The owner of a mower sets its cutting height with a knob on the deck, and this part shows the setting. The knob is 92 mm across, with its underside 3.5 mm above the deck, and turns 40° for each 5 mm between 20 and 60 mm. It is hollow underneath, with room for screw heads that stand 4.4 mm above the deck at 39 mm radius. Seen from above, with 0° straight ahead and angles counted anticlockwise, its pointer stands at −85° for 30 mm and moves clockwise as the height grows. The deck ends about 65 mm from the knob's axis, carries low bosses within 33 mm of it and has three pilot holes for 2.9 mm thread-forming screws at 39 mm radius, at 60, 180 and 300°. A gutter in the deck, 8 mm wide and 2.5 mm deep, leads rain from under the knob out beneath the part at 90°. The part sits in full sun and rain, and 30,000 are made a year.

Sun decides the material: ASA keeps its colour outdoors, and moulding forms the marks along with the part, so nothing printed can wear off.

The ring is 130 mm across and ends about flush with the deck's edge. A flat flange, 2 mm thick, runs in under the knob, which hides the three screws. Just outside the knob the ring rises to 7.8 mm, leaving more than 1 mm of gap, and then falls outward at 25°. That slope turns the near marks toward someone standing beside the mower; those beyond the knob lean away.

There are nine grooves, 1.2 mm wide and 0.4 mm deep, 40° apart. Full tens are longer than the fives between them. The range covers 320°, so the long marks for 60 and 20 mm stand side by side and show where the scale ends. The marks look the same counted from either end, so alone they wouldn't tell 20 mm from 60 mm. The figures 20, 30, 40, 50 and 60 are therefore moulded in, each beside its long mark, 5 mm high seen from above and 0.4 mm deep. They are made of straight bars 0.8 mm wide, whose upright sides let the mould open. Their feet point outward, toward someone beside the mower; those beyond the knob are upside down, but as all end in 0, none can be taken for another. The raised part is hollow underneath, which keeps the walls near 2 mm.

The model, in CadQuery:

```python
"""Scale ring."""

import cadquery as cq

CUT, CUT_LOW, CUT_HIGH = 30, 20, 60  # cutting height as set, and its range
LEAD = 45
STEP = 5
LOBES = 5
LOBE_PHASE = -49
RING_R, RING_SCREW_R = 65, 39
# bars that the figures are made of (left, right, foot, top), and those of each figure
BARS = {"a": (-1.5, 1.5, 4.2, 5), "b": (0.7, 1.5, 2.1, 5), "c": (0.7, 1.5, 0, 2.9), "d": (-1.5, 1.5, 0, 0.8),
        "e": (-1.5, -0.7, 0, 2.9), "f": (-1.5, -0.7, 2.1, 5), "g": (-1.5, 1.5, 2.1, 2.9)}
FIGURES = {"0": "abcdef", "2": "abged", "3": "abgcd", "4": "fgbc", "5": "afgcd", "6": "afgcde"}


def knob_turn(height):
    """How far the knob is turned from its place as drawn, for a cutting height."""
    return -(height - CUT) * 360 / LEAD


def floor(x):
    return 7.8 - (x - RING_R + 14) * 0.468 - 0.4


def groove(x0, x1, y0, y1):
    return (cq.Workplane("XZ", origin=(0, y1, 0))
            .polyline([(x0, floor(x0)), (x1, floor(x1)), (x1, 9), (x0, 9)]).close()
            .extrude(y1 - y0))


pointer = LOBE_PHASE - 180 / LOBES
ring = (cq.Workplane("XZ")
        .polyline([(34, 0), (RING_R - 15.6, 0), (RING_R - 15.4, 5.6), (RING_R - 14, 5.6), (RING_R - 2.6, 0), (RING_R, 0), (RING_R, 1.6),
                   (RING_R - 1.6, 2), (RING_R - 14, 7.8), (RING_R - 17.4, 7.8), (RING_R - 17.8, 2), (34, 2)]).close()
        .revolve(360, (0, 0, 0), (0, 1, 0)))
ring = ring.cut(cq.Workplane("XY").workplane(offset=-1)
                .polarArray(RING_SCREW_R, 60, 360, 3).circle(3.2 / 2).extrude(4))

for h in range(CUT_LOW, CUT_HIGH + 1, STEP):
    mark = groove(RING_R - (8 if h % 10 else 12), RING_R - 3, -0.6, 0.6)
    ring = ring.cut(mark.rotate((0, 0, 0), (0, 0, 1), pointer + knob_turn(h)))

# figures beside the long marks, with their feet outward
for h in range(CUT_LOW, CUT_HIGH + 1, 2 * STEP):
    for k, figure in enumerate(str(h)):
        bars = cq.Workplane("XY")
        for b in FIGURES[figure]:
            left, right, foot, top = BARS[b]
            bars = bars.add(groove(RING_R - 5 - top, RING_R - 5 - foot, left, right))
        digit = bars.combine()
        ring = ring.cut(digit.rotate((0, 0, 0), (0, 0, 1), pointer + knob_turn(h) + 4 * (k + 1)))

result = ring
```
